Where a robot's cables cross the elbow, they pass a 29 mm hole in a 3 mm steel plate, whose edge would cut them. Line that hole. Taking the plate's outer face as zero, the elbow's flat side lies 9.5 mm further in, behind a 2.5 mm plastic cover with a 32 mm hole, and both swing through 160° about the hole's axis while the plate stands still. The cables run in one common sleeve, need a clear way of at least 22 mm and rub lightly on the lining as they twist. It is fitted from the outer side by hand, without tools, indoors. The yearly quantity is 400.

Cables rub here for the arm's whole life, so the lining should be slippery and have no sharp edge. Acetal does that, and at 400 a year a turned ring needs no mould.

- **Bore:** 25 mm, with 1 mm chamfers at both mouths.
- **Grip:** a 34 mm flange rests on the plate's outer face. A barb of 29.8 mm snaps in behind the plate, 3.3 mm from the flange. At 3 mm it would have no play: sheet sold as 3 mm can measure 0.1 mm more, and paint on its two faces adds some 0.15 mm, so the barb would stay in the hole.
- **Slit:** to pass the 29 mm hole, the barb must lose 0.8 mm in diameter, or 2.5 mm round its rim. A slit 3 mm wide lets it close that far by hand. The cables' sleeve keeps single wires out of it. The sleeve rubs across the slit's two edges along the bore, which would be sharp as cut, so both are rounded by 0.5 mm. What is left of them across the mouths' chamfers is broken with a scraper.
- **Length:** the tail ends level with the elbow's side, 9.5 mm in, so it lines the cover's hole as well.
- **Clearance:** the tail is 28.6 mm across, 1.7 mm clear of the swinging cover all round.

CAD program (CadQuery, mm):

```python
"""J3 cable bush."""

import cadquery as cq

PLATE = -50.5
PLATE_THICKNESS = 3
ELBOW_RIGHT = -44
BORE = 25
OUTSIDE = 29
BUSH_SLIT = 3
BUSH_PLAY = 0.3  # between plate and barb, for thick sheet and its paint

tip = PLATE - ELBOW_RIGHT - PLATE_THICKNESS
barb = -PLATE_THICKNESS - BUSH_PLAY
bore_r = BORE / 2
outside_r = OUTSIDE / 2
flange_r = outside_r + 2.5

bush = (
    cq.Workplane("XZ")
    .polyline([
        (bore_r, 1),
        (bore_r + 1, 2),
        (flange_r - 0.5, 2),
        (flange_r, 1.5),
        (flange_r, 0),
        (outside_r, 0),
        (outside_r, barb),
        (outside_r + 0.4, barb),
        (outside_r - 0.2, barb - 2),
        (outside_r - 0.2, tip),
        (bore_r + 1, tip),
        (bore_r, tip + 1),
    ])
    .close()
    .revolve(360, (0, 0, 0), (0, 1, 0))
)

slit = (
    cq.Workplane("XY", origin=(0, 0, tip))
    .box(OUTSIDE, BUSH_SLIT, 2 - tip, centered=(False, True, False))
)
bush = bush.cut(slit)

# The slit's edges along the bore are its longest; their ends across the chamfers are broken by hand
bush = bush.edges("|Z").edges(cq.selectors.LengthNthSelector(-1)).fillet(0.5)

result = bush
```
